Design the fixed lid over the drive cage of a rack server, 2,500 a year. Heights are from the server's underside and depths from the rack's front plane. The inner side walls are 444.2 mm apart over their outer faces and rise to 86.2 mm; the outer walls end at 72.4 mm, flush with 446.2 mm. Each side offers M3 threads at a height of 80.2 mm, 20 and 115 mm deep, for thin countersunk screws with 5.3 mm heads. An upright lip ends at 1.8 mm depth, and the removable rear lid begins at 131.4 mm. An angle that supports that lid will be spot welded under this one. The rack leaves 450 mm by 88.9 mm, so nothing may stand proud at the sides. The lid also screens the electronics.

A shallow channel does this: a flat top with a flange folded down each side, in 1 mm galvanised steel, punched and folded. At this volume standard tools are enough, and bare zinc keeps the joint to the walls conductive.

The flanges lie outside the inner walls with 0.15 mm of play a side, which makes the lid 446.5 mm wide. They reach down to 73.8 mm, 1.4 mm above the outer walls, so that the lid never rests on them. The top is at 88.3 mm. In depth it runs from 2 to 131 mm, leaving 0.2 mm at the lip and 0.4 mm at the rear lid.

The four screw holes are pressed to a 120 degree cone. With a 5.3 mm head and a 3.3 mm hole this takes 0.58 mm of the sheet; a 90 degree cone would take the full 1 mm and leave a knife edge.

The part in CadQuery (millimetres):

```python
"""Front cover."""

import cadquery as cq

SIDES = (-1, 1)
T, R = 1.0, 1.0  # chassis sheet and its inside bend radius
BEND = T + R
HEIGHT = 88.3
WALL_X = 223.1
COVER_EDGE = 73.8
COVER_SEAM = 131
COVER_PLAY = 0.15
COVER_X = WALL_X + COVER_PLAY
STUD_Z = 80.2
FRONT_SCREW_YS = (20, 115)
FLAT_HEAD, FLAT_HOLE, FLAT_CONE = 5.3, 3.3, 120  # flush screws


def rounded_block(x, top, r):
    """A block over the cover's depth, from its lower edge up, with its top edges at the two sides rounded."""
    return (
        cq.Workplane("XY", origin=(0, BEND, COVER_EDGE))
        .box(2 * x, COVER_SEAM - BEND, top - COVER_EDGE, centered=(True, False, False))
        .edges("|Y and >Z")
        .fillet(r)
    )


def cover():
    return rounded_block(COVER_X, HEIGHT, BEND).cut(rounded_block(COVER_X - T, HEIGHT - T, R))


lid = cover()
for s in SIDES:
    side = cq.Plane(origin=(s * COVER_X, 0, STUD_Z), xDir=(0, 1, 0), normal=(s, 0, 0))
    lid = (
        lid.copyWorkplane(cq.Workplane(side))
        .pushPoints([(y, 0) for y in FRONT_SCREW_YS])
        .cskHole(FLAT_HOLE, FLAT_HEAD, FLAT_CONE, depth=2 * T)
    )

result = lid
```
